Joins the tops of two uprights, 464 mm apart, at the front of a battery cabinet and again at the back. Take the middle of its outer face as datum, with x to the right. The roof lies 30 mm above, and its M5 screws come down at x = -200, 0 and 200, 20 mm behind the face. At the front, a cover's upper edge lies 31 mm below the datum, and no finger-sized gap may stay open above it. The door's stay is anchored to the face at x = -165; a push on the open door pulls there with 470 N forwards and 600 N sideways. An M8 bolt that keeps the shut door from being lifted off passes through the face at x = -100, 15 mm up. The need is 6000 a year.

The rail has to hold the roof's screws from below and resist a forward pull on its face. A channel 60 mm high, with flanges 32 mm deep, does both, in 2.5 mm steel. Its height fills the space from the roof down to 1 mm above the cover.

The forward pull acts 67 mm from one end and gives 470 × 67 × 397 / 464 = 27 Nm. A flat strip 60 × 2.5 mm would see about 430 MPa and yield. The flanges bring this down to about 20 MPa.

The sheet is punched and tapped on the turret, then bent. Each M5 hole has a collar drawn 2 mm below the flange, which gives 4.5 mm of thread without a nut. A 9 mm hole takes the M8 bolt. It is punched in every rail, so front and rear are one part, and at the back it stays unused.

The part in CadQuery (millimetres):

```python
"""Top rail."""

import cadquery as cq

CLEAR = {3: 3.4, 4: 4.5, 5: 5.5, 6: 6.6, 8: 9, 10: 11, 12: 14}  # clearance holes
FRAME_T = 2.5
BAY_X = 232
FRAME_TOP = 1964
FRAME_COLLAR = 2
RAIL_H = 60
TOP_RAIL_Z, TOP_RAIL_W, TOP_HOLE_IN = FRAME_TOP - RAIL_H / 2, 32, 20
ROOF_SCREWS_X = (-200, 0, 200)
ARM_T = 4
STAY_Z = 1940
LIFT_STOP = (-100, STAY_Z + ARM_T + 5)  # x, and height above the floor, of a bolt that stands 1 over the door's stay: the door lifts off only when it is open


def rail(length, width, holes_in, screws_x):
    """A channel between two uprights. Origin: the middle of its web's outer face."""
    taps = [(x, holes_in) for x in screws_x]
    inside = (
        cq.Workplane("XY", origin=(0, FRAME_T, 0))
        .box(length, width - FRAME_T, RAIL_H - 2 * FRAME_T, centered=(True, False, True))
        .edges("|X and <Y")
        .fillet(FRAME_T)
    )
    channel = (
        cq.Workplane("XY")
        .box(length, width, RAIL_H, centered=(True, False, True))
        .edges("|X and <Y")
        .fillet(2 * FRAME_T)
        .cut(inside)
    )
    collars = (
        cq.Workplane("XY", origin=(0, 0, RAIL_H / 2 - FRAME_T))
        .pushPoints(taps)
        .circle((5 + FRAME_T) / 2)
        .extrude(-FRAME_COLLAR)
    )
    holes = (
        cq.Workplane("XY", origin=(0, 0, RAIL_H / 2))
        .pushPoints(taps)
        .circle(5 / 2)
        .extrude(-FRAME_T - FRAME_COLLAR)
    )
    return channel.union(collars).cut(holes)  # drawn collars, tapped M5


plain = rail(2 * BAY_X, TOP_RAIL_W, TOP_HOLE_IN, ROOF_SCREWS_X)
lift_stop_hole = (
    cq.Workplane("XZ")
    .moveTo(LIFT_STOP[0], LIFT_STOP[1] - TOP_RAIL_Z)
    .circle(CLEAR[8] / 2)
    .extrude(-FRAME_T)
)

result = plain.cut(lift_stop_hole)
```
